The cover closes the cylinder of a 64 mm gripper and is also the face that lies on the robot's adapter. Take the body's rear face as datum, in mm.

In front: a 45 bore with a gasket round it and round both air ducts. The body has nine M3 threads for the cover's screws, on a 55 circle at 0°, 60°, 106°, 134°, 170°, 210°, 250°, 286° and 314°. The piston must stop 3.5 inside the bore. Its rear end, 35 across, then reaches 18.7 behind the datum.

Behind: the adapter, with a recess 44 wide and 18 deep. Three M5 bolts at 30°, 150° and 270° clamp body and cover to it, and 4 mm pins pass through at 120° and 300°, all on a 56 circle.

Air ducts of 2.5 arrive 26 from the axis at 15° and 45°. The one at 15° must feed the space behind the piston. Both must also be open to the adapter when wanted, and shut when not. Switch cables leave at 90° and 330°, 28 out.

Pressure is up to 6.5 bar, with the piston's blows on top. Yearly need: 1,500.

The piston's tail is longer than any sensible flange, so the cover is a turned hat. The flange is 4.6 thick, and a cup 43 across and 16 long sits in the adapter's recess. The cup's 37 bore gives the tail 1 mm a side.

Its floor is 1.5 thick and leaves the tail 0.4. At 6.5 bar it sees 0.75 × 0.65 × 18.5² / 1.5² = 74 MPa, which is easy for C45. Aluminium would be lighter; steel bends less here and gives small threads more strength. It is blackened.

The spigot is 44.9 across and 3.5 long: it centres the cover, and its end is the piston's stop. A channel 3 wide and 0.8 deep leads from the duct at 15° through the spigot into the cup.

Both ducts go on through the flange as countersunk M2.5 holes, so a short screw shuts each below the mounting face. Nine countersunk M3 screws hold the cover before it is mounted. The pins pass through 4.2 holes, so the body alone locates. Two notches, 5.3 wide, let the cables out.

The model, in build123d:

```python
"""Rear cover.

The body's rear face, the datum, is at z = -36 here, and the adapter lies toward -z. Angles run anticlockwise seen from the front.
"""

from math import cos, radians, sin, tan
from build123d import *

JAW_ANGLES = (90, 210, 330)
BOLT_ANGLES = tuple(a - 60 for a in JAW_ANGLES)
DRILL_POINT = 140
EDGE = 0.2
BODY_D = 64
BODY_H = 36
BOLT_R = 28
BOLT_D = 5.5
CLOSE_PORT, OPEN_PORT = (45, 20.3), (15, 30.5)  # angle, depth
DUCT_R = 26
DUCT_ANGLES = (CLOSE_PORT[0], OPEN_PORT[0])
CHANNEL_W, CHANNEL_DEPTH, CHANNEL_END = 3, 0.8, DUCT_R  # in cover and gasket, from right under the opening duct to the cup
SWITCH_ANGLES = (JAW_ANGLES[0], JAW_ANGLES[2])
CABLE_NOTCH_W = 5.3
SWITCH_R = 28
FLANGE_T, CUP_D, CUP_H = 4.6, 43, 16
CUP_BORE, CUP_FLOOR_T, CUP_CHAMFER, SPIGOT_D, SPIGOT_H = 37, 1.5, 0.3, 44.9, 3.5
MOUNT_DEPTH = BODY_H + FLANGE_T
SCREW_R = 27.5
SCREW_HOLE = 3.4
SCREW_HEAD_D = 6.72
SCREW_SINK = 0.1
SCREW_ANGLES = tuple((BOLT_ANGLES[0] + a) % 360 for a in (30, 76, 104, 140, 180, -140, -104, -76, -30))
DOWEL_ANGLES = (120, 300)
DOWEL_HOLE = 4.2
PLATE_M = 2.5
PLATE_HEAD_D = 4.7
PLATE_SINK = 0.1
PAST = 40  # a cut that runs right out of the piece


def polar(r, angle, z=0):
    return Vector(r * cos(radians(angle)), r * sin(radians(angle)), z)


def point_length(d):
    return d / 2 / tan(radians(DRILL_POINT / 2))


def half_section(points):
    """The (radius, z) outline of a turned shape."""
    with BuildSketch(Plane.XZ) as section:
        with BuildLine():
            Polyline(*points, close=True)
        make_face()
    return section.sketch


def drilled(*steps, mouth=EDGE, above=0, flat=False):
    """The room of a hole below z = 0: (diameter, depth) steps, a countersunk mouth and the drill's point."""
    r = steps[0][0] / 2
    points, top = [(0, above), (r + mouth + above, above)], mouth
    for d, depth in steps:
        points += [(d / 2, -top), (d / 2, -depth)]
        top = depth
    points.append((0, -top - (0 if flat else point_length(steps[-1][0]))))
    with BuildPart() as hole:
        revolve(half_section(list(dict.fromkeys(points))), Axis.Z)
    return hole.part


def open_slot(r, width):
    """A slot along x that is round about radius r and open at the rim."""
    with BuildSketch() as slot:
        with Locations((r + PAST / 2, 0)):
            SlotCenterToCenter(PAST, width)
    return slot.sketch


def air_channel(end):
    with BuildSketch() as channel:
        with Locations(polar(end / 2, OPEN_PORT[0])):
            SlotCenterToCenter(end, CHANNEL_W, rotation=OPEN_PORT[0])
    return channel.sketch


front, mount, end, c = -BODY_H, -MOUNT_DEPTH, -MOUNT_DEPTH - CUP_H, CUP_CHAMFER
spigot = front + SPIGOT_H
with BuildPart() as cover:
    revolve(half_section([
        (0, end + CUP_FLOOR_T), (CUP_BORE / 2, end + CUP_FLOOR_T), (CUP_BORE / 2, spigot - c), (CUP_BORE / 2 + c, spigot),
        (SPIGOT_D / 2 - c, spigot), (SPIGOT_D / 2, spigot - c), (SPIGOT_D / 2, front), (BODY_D / 2 - EDGE, front), (BODY_D / 2, front - EDGE),
        (BODY_D / 2, mount + EDGE), (BODY_D / 2 - EDGE, mount), (CUP_D / 2, mount), (CUP_D / 2, end + c), (CUP_D / 2 - c, end), (0, end),
    ]), Axis.Z)
    rear = lambda r, a: Plane(polar(r, a, mount), z_dir=(0, 0, -1))
    with Locations(*[rear(SCREW_R, a) for a in SCREW_ANGLES]):
        add(drilled((SCREW_HOLE, FLANGE_T), mouth=(SCREW_HEAD_D - SCREW_HOLE) / 2 + SCREW_SINK, flat=True), mode=Mode.SUBTRACT)
    for r, angles, d in ((BOLT_R, BOLT_ANGLES, BOLT_D), (BOLT_R, DOWEL_ANGLES, DOWEL_HOLE)):
        with Locations(*[rear(r, a) for a in angles]):
            add(drilled((d, FLANGE_T), flat=True), mode=Mode.SUBTRACT)
    with Locations(*[rear(DUCT_R, a) for a in DUCT_ANGLES]):
        add(drilled((PLATE_M, FLANGE_T), mouth=(PLATE_HEAD_D - PLATE_M) / 2 + PLATE_SINK, flat=True), mode=Mode.SUBTRACT)
    for a in SWITCH_ANGLES:
        extrude(Rot(0, 0, a) * open_slot(SWITCH_R, CABLE_NOTCH_W), -2 * PAST, mode=Mode.SUBTRACT)

    # Air channel from the opening duct through the spigot
    extrude(Pos(0, 0, front - CHANNEL_DEPTH) * air_channel(CHANNEL_END), PAST, mode=Mode.SUBTRACT)

result = cover.part
```
